Design the walls that shut off mains supply and main board from the wet part of a laboratory instrument. The rear panel closes the back, and a separate roof sheet is welded on top. No finger or drip may get in, and the walls must be earthed.

From the machine's middle (x), front (y) and bench (z), in mm:
- Floor top z = 22, with M4 screws from below at y = 433, x = -158, 42 and 242.
- Rear panel's inner face y = 598.5.
- Power supply: x = 90 to 250, y = 450 to 547. Board: x = -180 to 80, from y = 448.
- Roof: underside at z = 177 over y = 444, rising 7 degrees to the rear. It overhangs the front wall by 17 mm, with a lip turned down, and the side walls by 14 mm.
- Cable grommets for 30 mm holes: two in front at x = 74, z = 80 and 125; one at the left, y = 490, z = 140.
- Earth stud M4 at the right, y = 555, z = 110.
- Room for the walls in x: -190 to 275; nothing ahead of y = 425.

It carries only the roof and cables. 150 are built yearly.

One strip of 1.5 mm aluminium, laser cut and folded twice, makes all three walls without a corner seam. Left bare, it gives the earth stud metal contact and doesn't rust.

The walls stand at x = -187.5 and 271.5 and at y = 444. That leaves 4.5 mm between the front wall and the supply. They end at y = 596, 2.5 mm short of the rear panel, so the panel comes off freely.

An 18 mm foot folds forward, outside the bay, and holds three clinch nuts for the floor screws. Reliefs at its ends keep the fold from tearing into the side walls.

Along the sloping tops of the side walls, flanges 16 mm wide turn inward to take the roof's spot welds. The front wall stops about 2 mm under the roof, whose overhang keeps drips from the gap. The front grommet holes end at x = 89, just left of the supply, so a leak there doesn't fall on it. It can fall on the board, which reaches to x = 80, so each cable must rise to its hole from a sag outside.

The model, in build123d:

```python
"""Electrics cover. Three walls round supply, inlet and main board, open to the rear panel, and at the top until the roof is welded on. Cables enter by sealed grommets, and no hose does."""

import math
from build123d import *

UP, DOWN = (Align.CENTER, Align.CENTER, Align.MIN), (Align.CENTER, Align.CENTER, Align.MAX)
SIDES = (-1, 1)
CLINCH_HOLE = {2.5: 4.2, 3: 4.2, 4: 5.4, 5: 6.4, 6: 8.7}
INNER = 295  # half the width between the machine's side walls
DEPTH = 600
SHEET, HEAVY = 1.5, 2
FLANGE, FLANGE_HOLE = 18, 11  # the foot's width, and its screws from the front wall's outer face
FOOT_H = 20
FLOOR_TOP = FOOT_H + HEAVY
BAY_X, BAY_HALF, BAY_FRONT, BAY_BACK, BAY_TOP, BAY_SLOPE, BAY_SCREW_PITCH = 42, 229.5, 444, 596, 177, 7, 200  # a cover with a sloping roof shuts the electrics off from all that is wet
ROOF_FLANGE = 16
REAR_EARTH_AT, BAY_EARTH_AT = (190, 70), (555, 110)
BAY_WAYS = ((74, 80), (74, 125))
BAY_SIDE_WAY = (490, 140)
WIRE_HOLE = 30


def sin(angle):
    return math.sin(math.radians(angle))


def cos(angle):
    return math.cos(math.radians(angle))


def facing(point, way, x_dir=None):
    """A place at point whose z axis points along way."""
    return Plane(origin=point, x_dir=x_dir or ((0, 1, 0) if abs(way[0]) > 0.9 else (1, 0, 0)), z_dir=way).location


def places(way, points):
    """Seats of screws whose heads look along way."""
    return [facing(point, way) for point in points]


def deeper(seats, depth):
    return [seat * Pos(0, 0, -depth) for seat in seats]


def drill(seats, d, depth):
    with Locations(*seats):
        Cylinder(d / 2, depth, align=DOWN, mode=Mode.SUBTRACT)


def outline(points, radius=0):
    with BuildSketch() as sketch:
        with BuildLine():
            Polyline(*points, close=True)
        make_face()
        if radius:
            fillet(sketch.vertices(), radius)
    return sketch.sketch


def folded(points, t, radius=None):
    """The section of sheet that is bent along points, with its thickness on their right."""
    radius, points = radius or t, [Vector(p) for p in points]
    rights = [(b - a).normalized().cross(Vector(0, 0, 1)) for a, b in zip(points, points[1:])]
    others = [p + (a + b) * (t / (1 + a.dot(b))) for p, a, b in zip(points, rights[:1] + rights, rights + rights[-1:])]
    with BuildSketch() as section:
        add(outline(points + others[::-1]))
        for point, other, a, b in zip(points[1:], others[1:], rights, rights[1:]):
            inner, outer = (point, other) if a.cross(b).Z > 0 else (other, point)
            fillet(section.vertices().sort_by_distance(inner)[0], radius)
            fillet(section.vertices().sort_by_distance(outer)[0], radius + t)
    return section.sketch


def clinch(seats, grip, d=4, t=SHEET):
    drill(deeper(seats, grip), CLINCH_HOLE[d], t)


BELOW = (0, 0, -1)
FRONT = (0, -1, 0)
LEFT = (-1, 0, 0)
RIGHT = (1, 0, 0)
ROOF = Plane((BAY_X, BAY_FRONT, BAY_TOP), RIGHT, (0, -sin(BAY_SLOPE), cos(BAY_SLOPE)))
ROOF_L = (BAY_BACK - BAY_FRONT) / cos(BAY_SLOPE)
BAY_SEATS = places(BELOW, [(BAY_X + k * BAY_SCREW_PITCH, BAY_FRONT - FLANGE_HOLE, FOOT_H) for k in (-1, 0, 1)])
BONDS = {  # one earth stud for the rear panel, and one for these three walls
    "Rear panel": facing((REAR_EARTH_AT[0], DEPTH - SHEET, REAR_EARTH_AT[1]), FRONT),
    "Electrics cover": facing((BAY_X + BAY_HALF - SHEET, *BAY_EARTH_AT), LEFT),
}
BAY_WIRE_SEATS = places(FRONT, [(x, BAY_FRONT, z) for x, z in BAY_WAYS]) + places(LEFT, [(BAY_X - BAY_HALF, *BAY_SIDE_WAY)])

left, right, foot, half = BAY_X - BAY_HALF, BAY_X + BAY_HALF, FLOOR_TOP + SHEET, BAY_HALF - 4 * SHEET
knee, end = (tuple(ROOF.from_local_coords((0, along, -2 * SHEET)))[1:] for along in (4 * SHEET, ROOF_L + 1))
across = Plane(ROOF.from_local_coords((0, FLANGE, 0)), RIGHT, -ROOF.y_dir)
with BuildPart() as cover:
    with BuildSketch(Plane.XY.offset(FLOOR_TOP + 0.5)):
        add(folded([(right, BAY_BACK), (right, BAY_FRONT), (left, BAY_FRONT), (left, BAY_BACK)], SHEET))
    extrude(amount=BAY_TOP)
    with BuildSketch(Plane.YZ):
        add(outline([(0, knee[1]), knee, end, (end[0], 2 * BAY_TOP), (0, 2 * BAY_TOP)]))
    extrude(amount=INNER, both=True, mode=Mode.SUBTRACT)
    with Locations((BAY_X, BAY_FRONT, FLOOR_TOP)):  # reliefs beside the foot
        Box(2 * (half + SHEET), 4 * SHEET, 3 * SHEET, align=UP, mode=Mode.SUBTRACT)
    with BuildSketch(Plane.YZ.offset(BAY_X)):
        add(folded([(BAY_FRONT - FLANGE, foot), (BAY_FRONT, foot), (BAY_FRONT, foot + 4 * SHEET)], SHEET))
    extrude(amount=half, both=True)
    for side in SIDES:  # flanges for the roof
        flange = folded([(side * BAY_HALF, -4 * SHEET), (side * BAY_HALF, 0), (side * (BAY_HALF - ROOF_FLANGE), 0)][::-side], SHEET)
        extrude(across * flange, amount=ROOF_L - FLANGE - 2 * SHEET, dir=ROOF.y_dir)
    clinch(BAY_SEATS, HEAVY)
    drill(BAY_WIRE_SEATS, WIRE_HOLE, SHEET)
    drill([BONDS["Electrics cover"]], 4, SHEET)

result = cover.part
```
